A gear is needed to turn the hollow input of a robot's elbow reducer.

- The input ends in a nose 62 mm across that stands 9 mm out of the reducer's body. It has a 42 mm bore and four M4 threads on a 52 mm circle in its end face.
- A fixed wall lies 16 mm from the reducer's body. Inside a 110 mm circle it is 9 mm deeper.
- The surrounding bore is 146 mm.
- A 40 mm cable sleeve runs through the middle.
- The driving pinion has 22 teeth, module 2, 20°, on a centre distance of 88 mm. Its teeth are 14 mm wide, centred between body and wall.
- Torque at the wheel is up to 20 N m, at 325 rpm, in grease.
- Yearly need: 120.

An 88 mm centre distance at module 2 calls for 66 teeth, which gives 3:1 and a tip diameter of 136 mm, 5 mm clear of the bore.

Depth is the hard limit. A flat 12 mm wheel bolted to the end of the nose would hit the wall. I recess one side by 7 mm so that the rim reaches back over the nose, leaving a 5 mm web under the screws. The wheel then has 2 mm to the reducer and 2 mm to the wall, and the screw heads sit in the deeper part.

The recess also centres the wheel on the nose. Four M4 screws at 5 kN each hold 4 × 5,000 × 0.15 × 0.026 = 78 N m by friction, well above 20 N m.

The blank is turned and drilled from quenched and tempered 42CrMo4, then hobbed. Its bore matches the input's 42 mm, so the sleeve passes freely.

CAD program (build123d, mm):

```python
"""Medium wheel."""

import math
from collections import namedtuple
from build123d import *

CLEAR = {3: 3.4, 4: 4.5, 5: 5.5, 6: 6.6, 8: 9, 10: 11, 12: 13.5, 16: 17.5}  # ISO 273 clearance holes
CUT = Mode.SUBTRACT


def on(plane, spots, turn=Rot()):
    """Places at spots of a plane, each looking along the plane's normal unless a turn is given."""
    base = plane if isinstance(plane, Location) else Location(plane)
    return [base * Pos(*spot) * turn for spot in spots]


def ring(d, count, start=None):
    """Spots on a bolt circle; they straddle x unless start says otherwise."""
    turns = [math.radians((180 / count if start is None else start) + 360 * k / count) for k in range(count)]
    return [(d / 2 * math.cos(t), d / 2 * math.sin(t)) for t in turns]


def polar(centre, radius, angle):
    return centre[0] + radius * math.cos(math.radians(angle)), centre[1] + radius * math.sin(math.radians(angle))


def half_section(corners):
    """The face that is revolved about z, from (radius, height) corners."""
    return Face(Wire.make_polygon([(r, 0, z) for r, z in corners]))


def cutter(corners):
    return Solid.revolve(half_section(corners), 360, Axis.Z)


def hole(d, depth, above=0):
    """A plain hole from z = 0 down."""
    return cutter([(0, above), (d / 2, above), (d / 2, -depth), (0, -depth)])


def cut_at(places, tool):
    """Cuts a hole at each place, in the piece that is being built."""
    with Locations(*places):
        add(tool, mode=CUT)


Reducer = namedtuple("Reducer", "name ratio od flange pcd screw body depth face out out_pcd out_screw out_count pin pin_r bore hub nose hub_pcd hub_screw grams")
MEDIUM = Reducer("cycloidal reducer, hollow unit 180, 65 to 1, 420 N m at 15 rpm, 1030 N m peak, bore 42", 65, 180, 12, 164, 8, 146, 24, 32, 116, 90, 10, 8, 8, 45, 42, 62, 9, 52, 4, 8000)
HUB_SCREWS = 4
Motor = namedtuple("Motor", "name side length flange pilot lip pcd screw shaft reach key socket signal plug grams liner", defaults=[0])
ELBOW_MOTOR = Motor("AC servo motor 1 kW 3.8 N m 230 V 5 A, 80 flange, 24 V brake 4.5 N m, shaft seal, thermal protector, absolute encoder", 80, 150, 8, 70, 3, 90, 6, 19, 35, 6, 88, 116, 12, 3600)
Gearing = namedtuple("Gearing", "reducer motor module width ledge well floor back thread sleeve sleeve_bore seal seal_width pinion_hub shaft_room gauge")
MID = Gearing(MEDIUM, ELBOW_MOTOR, 2, 12, 40, 110, 49, 61, 14, 40, 36, 52, 7, 32, 43, 1)
WHEEL_TEETH = 66
BACKLASH = 0.12
WHEEL_GAP = 2


def gear_outline(module, teeth):
    """Involute teeth of 20 degrees, one of them on +x."""
    pitch, tip, root = module * teeth / 2, module * (teeth / 2 + 1), module * (teeth / 2 - 1.25)
    base, step = pitch * math.cos(math.radians(20)), 360 / teeth
    involute = lambda r: math.degrees(math.sqrt(max(r * r / base ** 2 - 1, 0)) - math.acos(min(base / r, 1)))
    half = lambda r: step / 4 - math.degrees(BACKLASH / 2 / pitch) + involute(pitch) - involute(r)
    low, edges = root + 0.27 * module, []
    for k in range(teeth):
        at = lambda r, side, n=k: polar((0, 0), r, n * step + side * half(r))
        edges += [Edge.make_three_point_arc(at(low, -1), at(pitch, -1), at(tip, -1)), Edge.make_line(at(tip, -1), at(tip, 1)),
                  Edge.make_three_point_arc(at(tip, 1), at(pitch, 1), at(low, 1)),
                  Edge.make_three_point_arc(at(low, 1), polar((0, 0), root, (k + 0.5) * step), at(low, -1, k + 1))]
    return Face(Wire(edges))


def wheel_section(g):
    """The turned blank; z = 0 bears on the reducer's input, and the rim reaches forward over its nose."""
    r, tip, back = g.reducer, g.module * (WHEEL_TEETH / 2 + 1), wheel_back(g)
    front = back + g.width
    return [(r.bore / 2, 0), (r.bore / 2, back), (tip, back), (tip, front), (r.hub / 2 + 0.5, front), (r.hub / 2, front - 0.5), (r.hub / 2, 0)]


def wheel_back(g):
    return g.reducer.nose - WHEEL_GAP - g.width


g = MID

r = g.reducer
with BuildPart() as wheel:
    revolve(half_section(wheel_section(g)), Axis.Z)
    extrude(gear_outline(g.module, WHEEL_TEETH), g.width, both=True, mode=Mode.INTERSECT)
    cut_at(on(Plane.XY, ring(r.hub_pcd, HUB_SCREWS)), hole(CLEAR[r.hub_screw], g.width))

result = wheel.part
```
